Background: a trailer jack's round housing hangs through a hole in an A-frame coupler. This part joins the housing to the coupler's top face.

Requirements, measured from the housing's axis:
- Housing tube 57.15 mm in diameter; coupler hole 58.2 mm.
- Three 3/8 in bolts on an 88.9 mm circle, 120° apart, one toward the ball. Their heads need spanner room.
- The jack pushes up with 13.3 kN, so the bolts hold the part down.
- It must lie flat on the coupler.
- Rain and road salt; 100,000 a year.

With three bolts round one tube, a blunt triangle puts metal only where it is needed. It is 5 mm S355, pierced and blanked, 112 mm long and 124 mm wide at the back over its 4 mm corners.

The tube's hole is 57.5 mm. The fillet weld goes on top, so the underside lies flat. With 4.5 mm legs the weld ends 33.1 mm from the axis, and the corners of a 14.3 mm bolt head come in to 36.2 mm, so they clear.

The two rear holes are 12 mm. The front bolt has a 14 × 22 mm slot, which accepts it from about 43 to 55 mm out; the slot is nearly as wide as the bolt's head, so a washer goes under it. Webs are at least 9 mm, nearly twice the thickness, so they pierce cleanly.

Each bolt holds 4.4 kN about 11 mm outside the weld, so bending there should be proof-tested.

CAD program (OpenSCAD, mm):

```openscad
// Mounting plate.

$fn = 96;

TUBE_D = 57.15;  // 2 1/4 in, for the 2.29 in hole of an A-frame coupler
PLATE_T = 5;
PLATE_PLAY = 0.35;
PLATE_NOSE = 71;
PLATE_NOSE_W = 22;
PLATE_BACK = 41;
PLATE_W = 129;
PLATE_R = 4;
BOLT_CIRCLE = 88.9;  // A-frame coupler: three 3/8 in bolts on a 3 1/2 in circle
MOUNT_HOLE = 12;
SLOT_X = -49;  // the third bolt's slot
SLOT_L = 22;
SLOT_W = 14;
PLATE_CORNERS = [
    [-PLATE_NOSE, -PLATE_NOSE_W / 2],
    [PLATE_BACK, -PLATE_W / 2],
    [PLATE_BACK, PLATE_W / 2],
    [-PLATE_NOSE, PLATE_NOSE_W / 2]
];
MOUNT_HOLES = [for (a = [60, -60]) BOLT_CIRCLE / 2 * [cos(a), sin(a)]];
eps = 0.01;

module plate() {
    linear_extrude(PLATE_T)
        offset(r = PLATE_R)
            offset(delta = -PLATE_R)
                polygon(PLATE_CORNERS);
}

module mount_holes() {
    for (p = MOUNT_HOLES)
        translate([p[0], p[1], -eps])
            cylinder(d = MOUNT_HOLE, h = PLATE_T + 2 * eps);
}

module slot() {
    hull()
        for (s = [-1, 1])
            translate([SLOT_X + s * (SLOT_L - SLOT_W) / 2, 0, -eps])
                cylinder(d = SLOT_W, h = PLATE_T + 2 * eps);
}

module tube_hole() {
    translate([0, 0, -eps])
        cylinder(d = TUBE_D + PLATE_PLAY, h = PLATE_T + 2 * eps, $fn = 192);
}

difference() {
    plate();
    mount_holes();
    slot();
    tube_hole();
}
```
